This housing carries the left wheel's swing arm in a robot vacuum and keeps dirt out. From the floor under the robot's centre (x forward, y left), the arm turns on a 4 mm pin at x 79.5, z 29, y 103.3 to 123.3, swinging 25° down. Raised, its 66 mm wheel is at x 19, z 33, y 104.5 to 120.5. Its 24.4 mm motor points inward and moves from x 61, z 55 to x 52, z 45. Its gear case lies outside the wheel, from y 121.5 to its screw heads at y 136.8. A lever at x 58 to 63, y 121.5 to 133.3, rises to z 70.6, and a finger 4 mm high, at y 116.5 to 123.3, reaches 9.5 mm ahead of the pin. A 7 mm tension spring at y 130, z 66 pulls the lever back with 13.5 N from x −10. The chassis offers screw bosses at z 23.5, at (−23.5, 108), (−23.5, 128) and (81, 96). Stay below z 73 and within 157 mm radius. 50,000 a year.

The arm's pin, spring anchor and both end stops must keep their places relative to each other, so I put them all in one ABS moulding: an open-bottomed hood with 1.8 mm walls, up to z 71.2, on three screw feet.

The pin is held at both ends, in the inner wall and in a second wall outside the arm. One mould slide forms both 3.96 mm holes, so they line up and grip the pin. The same slide opens the window in which the motor swings.

The spring hooks on a bar 3 mm square between cheeks 8.2 mm apart. Its bending stress is 13.5 × 8.2 / 4 / 4.5 = 6 MPa, low enough for a constant load on ABS. A slot in the roof lets the spring in from above, and its front end at x 63 stops the lever when the wheel is up. A notch in the front wall catches the finger at full drop.

Left bare, three openings would let dirt from the wheel into the robot: the window is 37 × 45 mm, of which the motor fills less than a third, the roof's slot is 8 × 78 mm, and the notch is 9 × 11 mm. So all three are covered once the arm and the spring are in.

The window gets a moulded boot of 0.5 mm chloroprene rubber that grips the motor, with 14 mm of slack for its swing. It slips over the motor's inner end, and its flange is glued to the hood's wall, on the side away from the wheel. The flange is 2.5 mm wide, as the wall ends 2.7 mm above the window. The window is open at the bottom, because the arm comes in from below, so there the flange hangs 3 mm down over the chassis's rim. A 6 mm slit in this edge, at x 63, lets in the two leads of the wheel-drop switch, which stands inside the hood.

Polyester tape, 22 × 92 mm and 0.1 mm thick, closes the slot and folds 6 mm down the rear wall. It lies 0.6 mm above the lever and brings the top to z 71.3. A soft foam pad, 15 × 15 × 2 mm, covers the notch from outside and reaches down to the chassis. It is glued only round the notch, because the finger's tip stands about 1 mm out of the wall and presses into the foam.

CAD program (build123d, mm):

```python
"""Left wheel housing."""

import math
from functools import cache
from build123d import *

DRAFT = 0.6
LEAST_DRAFT = 0.52
SHUT_OFF = 3  # the lean of an edge along which the mould's halves shut on each other
THIN_FILLET = 0.8
CLEAR = {2.2: 2.4, 2.9: 3.2}
RIM_Z = 20.5
FLOOR = 3
SEAT_Z = RIM_Z + FLOOR
WHEEL_X = 19
WHEEL_R = 33
TYRE_W = 16
TRACK = 225
TYRE_OUT = (TRACK + TYRE_W) / 2
CASE_Y = TYRE_OUT + 1
PIVOT, PIVOT_D, ARM_SWING = (79.5, 29), 4, 25
WHEEL_MOTOR_ANGLE = 28
WHEEL_MOTOR_REACH = 47.5
CASE_FLOOR = 1.8
HOOD_X, HOOD_Y, HOOD_TOP, HOOD_WALL, HOOD_CORNER = (-18.5, 88), (101, 139.3), 71.2, 1.8, (72, 129)
HOOD_SCREWS = [(-23.5, 108), (-23.5, 128), (81, 96)]
LEVER_X, SPRING_Y, SPRING_Z, ANCHOR_X = (58, 63), 130, 66, -10
STOP_FINGER = (9.5, 4)
SPRING_BAR = 3
CUT, KEEP = Mode.SUBTRACT, Mode.INTERSECT
SIDE_VIEW = Plane.XZ


def tight(d):
    """The moulded hole that grips a pin of this size."""
    return round(0.99 * d, 2)


def polar(r, angle, at=(0, 0)):
    return at[0] + r * math.cos(math.radians(angle)), at[1] + r * math.sin(math.radians(angle))


def bearing_of(a, b):
    return math.degrees(math.atan2(b[1] - a[1], b[0] - a[0]))


def turned_by(point, angle, about=(0, 0)):
    return polar(math.dist(point, about), bearing_of(about, point) + angle, about)


def rect(x0, x1, y0, y1, r=0):
    with BuildSketch() as s:
        with Locations(((x0 + x1) / 2, (y0 + y1) / 2)):
            RectangleRounded(abs(x1 - x0), abs(y1 - y0), r) if r else Rectangle(abs(x1 - x0), abs(y1 - y0))
    return s.sketch


def pads(w, h, *centres, r=0):
    with BuildSketch() as s:
        with Locations(*(centres or [(0, 0)])):
            RectangleRounded(w, h, r) if r else Rectangle(w, h)
    return s.sketch


def discs(d, *centres):
    with BuildSketch() as s:
        with Locations(*(centres or [(0, 0)])):
            Circle(d / 2)
    return s.sketch


def outline(*corners):
    """A polygon; a corner (x, y, r) is rounded."""
    points = [c[:2] for c in corners]
    left_handed = sum(a[0] * b[1] - a[1] * b[0] for a, b in zip(points, points[1:] + points[:1])) < 0
    with BuildSketch() as s:
        Polygon(*(points[::-1] if left_handed else points), align=None)
        for x, y, r in (c for c in corners if len(c) == 3):
            fillet(s.vertices().sort_by_distance((x, y, 0))[0], r)
    return s.sketch


def belt(*circles):
    """The outline of a belt laid anticlockwise round circles (centre, radius)."""
    pairs = list(zip(circles, circles[1:] + circles[:1]))
    ways = [bearing_of(a, b) - 90 + math.degrees(math.asin((ra - rb) / math.dist(a, b))) for (a, ra), (b, rb) in pairs]
    with BuildSketch() as s:
        with BuildLine():
            for k, ((a, ra), (b, rb)) in enumerate(pairs):
                CenterArc(a, ra, ways[k - 1], (ways[k] - ways[k - 1]) % 360)
                Line(polar(ra, ways[k], a), polar(rb, ways[k], b))
        make_face()
    return s.sketch


def prism(sketch, start, end, lean=DRAFT, mode=Mode.ADD, on=Plane.XY):
    """Extrudes a sketch from one level of a plane to another; its sides lean in by the draft on the way."""
    with BuildPart() as feature:
        extrude(sketch, amount=end - start, dir=(0, 0, 1))
    solids = feature.solids()
    if lean:
        sides = lambda solid: [f for f in solid.faces() if abs(f.normal_at().Z) < 0.5]
        solids = [solid.draft(sides(solid), Plane.XY, math.copysign(lean, end - start)) for solid in solids]
    add([on.offset(start) * solid for solid in solids], mode=mode)


def bore(sketch, start, end, on=Plane.XY):
    """A short opening or a pin hole, which needs no draft."""
    prism(sketch, start, end, 0, CUT, on)


def level(edges, z):
    return edges.filter_by(lambda edge: all(abs((edge @ k).Z - z) < 0.01 for k in (0, 0.5, 1)))


def pocket(sketch, mouth, floor, r, lean=DRAFT, on=Plane.XY):
    """A drafted pocket whose walls meet its floor in a radius."""
    with BuildPart() as room:
        prism(sketch, mouth, floor, lean)
        fillet(level(room.edges(), floor), r)
    add(on * room.part, mode=CUT)


def hood_plan(inset=0):
    (x0, x1), (y0, y1), (cx, cy) = HOOD_X, HOOD_Y, HOOD_CORNER
    return outline((x0 + inset, y0 + inset, 3 - inset), (x1 - inset, y0 + inset, 3 - inset), (x1 - inset, cy - inset * 0.55), (cx - inset * 0.3, y1 - inset), (x0 + inset, y1 - inset, 3 - inset))


WHEEL_MOTOR = polar(WHEEL_MOTOR_REACH, WHEEL_MOTOR_ANGLE)
SMALL_MOTOR_D = 24.4


def motor_sweep():
    """The wheel motor's axis from the side, raised and dropped."""
    raised = (WHEEL_X + WHEEL_MOTOR[0], WHEEL_R + WHEEL_MOTOR[1])
    return raised, turned_by(raised, ARM_SWING, PIVOT)


HOOD_CEILING, BAR_X = HOOD_TOP - HOOD_WALL, ANCHOR_X - SPRING_BAR / 2
PIN_WALL_Y = (CASE_Y + CASE_FLOOR + 0.4, CASE_Y + CASE_FLOOR + 3.4)


def motor_window():
    """The opening in the left housing's inner wall, in which the motor swings."""
    (raised, dropped), r = motor_sweep(), SMALL_MOTOR_D / 2 + 1
    with BuildPart() as window:
        prism(rect(dropped[0] - r - 0.4, raised[0] + r + 0.4, HOOD_Y[0] - 1, HOOD_Y[0] + HOOD_WALL + 2), SEAT_Z, raised[1] + r, LEAST_DRAFT)
    return window.part


def stop_notch():
    """The notch in the left housing's front wall, whose top is the wheel's lower stop."""
    reach, thick = STOP_FINGER
    stop_z = PIVOT[1] + turned_by((reach, thick / 2), ARM_SWING)[1] - 0.15
    with BuildPart() as notch:
        prism(rect(HOOD_X[1] - 3, HOOD_X[1] + 1, CASE_Y - 6.4, CASE_Y + CASE_FLOOR + 0.6), SEAT_Z, stop_z, SHUT_OFF)
    return notch.part


@cache
def make_left_wheel_housing():
    with BuildPart() as p:
        prism(hood_plan(), SEAT_Z, HOOD_TOP, LEAST_DRAFT)
        for x, y in HOOD_SCREWS:
            prism(belt(((x, y), 3.6), ((max(x, HOOD_X[0] + 1), max(y, HOOD_Y[0] + 1)), 3.6)), SEAT_Z, SEAT_Z + 2)
        pocket(hood_plan(HOOD_WALL), SEAT_Z, HOOD_CEILING, THIN_FILLET, LEAST_DRAFT)
        with BuildPart():  # the pivot's outer wall
            prism(rect(PIVOT[0] - 5, HOOD_X[1], PIN_WALL_Y[0] - 0.4, PIN_WALL_Y[1] + 0.4), HOOD_TOP - 1, SEAT_Z, LEAST_DRAFT)
            prism(hood_plan(1), SEAT_Z, HOOD_TOP, LEAST_DRAFT, KEEP)
        bore(discs(CLEAR[2.9], *HOOD_SCREWS), SEAT_Z, SEAT_Z + 2)
        bore(discs(tight(PIVOT_D), PIVOT), -HOOD_Y[0] + 1, -PIN_WALL_Y[1] - 1, SIDE_VIEW)
        add([motor_window(), stop_notch()], mode=CUT)  # a rubber boot closes the window, and a foam pad the notch
        prism(pads(SPRING_BAR + 4, 2, *[(BAR_X, SPRING_Y + s * 5.1) for s in (1, -1)]), HOOD_CEILING, SPRING_Z - SPRING_BAR / 2)  # cheeks for the spring's bar
        bore(rect(BAR_X - SPRING_BAR - 1, LEVER_X[1], SPRING_Y - 4, SPRING_Y + 4) + rect(LEVER_X[0] - 5, LEVER_X[1], CASE_Y - 0.8, SPRING_Y), HOOD_CEILING, HOOD_TOP)  # the spring's slot, closed with tape; its front end is the upper stop
        prism(pads(SPRING_BAR, 10, (BAR_X, SPRING_Y)), SPRING_Z + SPRING_BAR / 2, SPRING_Z - SPRING_BAR / 2)
    return p.part


result = make_left_wheel_housing()
```
